Pupils screw our robot car's frame together and take it apart again many times. We need a part that gives the M4 screws a lasting thread behind the folded aluminium beams.

Take the flange's inside face as datum. The flange is 2 mm thick and has three 4.2 mm holes in a row, at −8, 0 and +8 mm. Screws use the outer two. The row lies 4 mm above the inside of the beam's web, and the bend between them has a 2 mm inside radius. Neighbouring flanges stand 13 mm either side of the middle hole.

The screws reach 4 to 4.4 mm past the datum and are tightened to about 1 N m. The part must stay in place by itself before the screws arrive, and must not turn with them. We need 180,000 a year.

One bar with both threads cannot spin the way two loose nuts can. At 180,000 a year, pressing and sintering steel gives the whole shape with both holes cored. Only tapping and blackening remain.

The bar is 4 mm thick, so the screw gets one full diameter of thread. A torque of 1 N m pulls about 1 / (0.2 × 0.004) = 1,250 N. Over the thread that is 1,250 / (π × 4 × 4 × 0.75) = 33 MPa in shear, which is low for steel.

A 4.3 mm peg presses into the unused 4.2 mm middle hole and holds the bar. It is 1.8 mm long, so it stays below the flange's outer face, and its tip is tapered to start easily.

The bar is 7.6 mm wide, which leaves 0.2 mm to the web, and the web stops it turning. Bevels narrow its foot to 4.8 mm, where it overlaps the bend by only 0.04 mm. At 23.6 mm long it leaves 1.2 mm at each end.

CAD program (OpenSCAD, mm):

```openscad
// Nut bar. Two M4 threads behind a flange; z = 0 lies on the flange. The peg keeps it there until the screws are in.

$fn = 96;

eps = 0.01;
SIDES = [1, -1];
GRID = 16;
M4 = 4;
LEAD_IN = 0.3;
BAR = [23.6, 7.6, 4];  // nut bar behind a flange
BAR_PEG = [4.3, 1.8];

BAR_HOLES = [for (s = SIDES) [s * GRID / 2, 0]];

function mirrored(half) =
    concat(half, [for (i = [len(half) - 1 : -1 : 0]) [-half[i][0], half[i][1]]]);

module panel(wide, long, radius) {
    offset(r = radius)
        square([wide - 2 * radius, long - 2 * radius], center = true);
}

// Its edges clear the inside of the beam's bend but for 0.04 mm at the foot, and its side lies along the web, which keeps it from turning.
module bar_section() {
    polygon(mirrored([
        [BAR[1] / 2 - 1.4, 0],
        [BAR[1] / 2 - 0.2, 1.2],
        [BAR[1] / 2, 1.2],
        [BAR[1] / 2, BAR[2]]
    ]));
}

module bar() {
    intersection() {
        rotate([90, 0, 90])
            linear_extrude(BAR[0], center = true)
                bar_section();
        translate([0, 0, -eps])
            linear_extrude(BAR[2] + 2 * eps)
                panel(BAR[0], BAR[1], 1.5);
    }
}

module peg() {
    r = BAR_PEG[0] / 2;
    tip = (BAR_PEG[0] - 0.3) / 2;
    rotate_extrude()
        polygon([
            [0, -BAR_PEG[1]],
            [tip - LEAD_IN, -BAR_PEG[1]],
            [tip, LEAD_IN - BAR_PEG[1]],
            [r, LEAD_IN - BAR_PEG[1]],
            [r, eps],
            [0, eps]
        ]);
}

difference() {
    union() {
        bar();
        peg();
    }
    for (p = BAR_HOLES)
        translate([p[0], p[1], -eps])
            cylinder(d = M4, h = BAR[2] + 2 * eps);
}
```
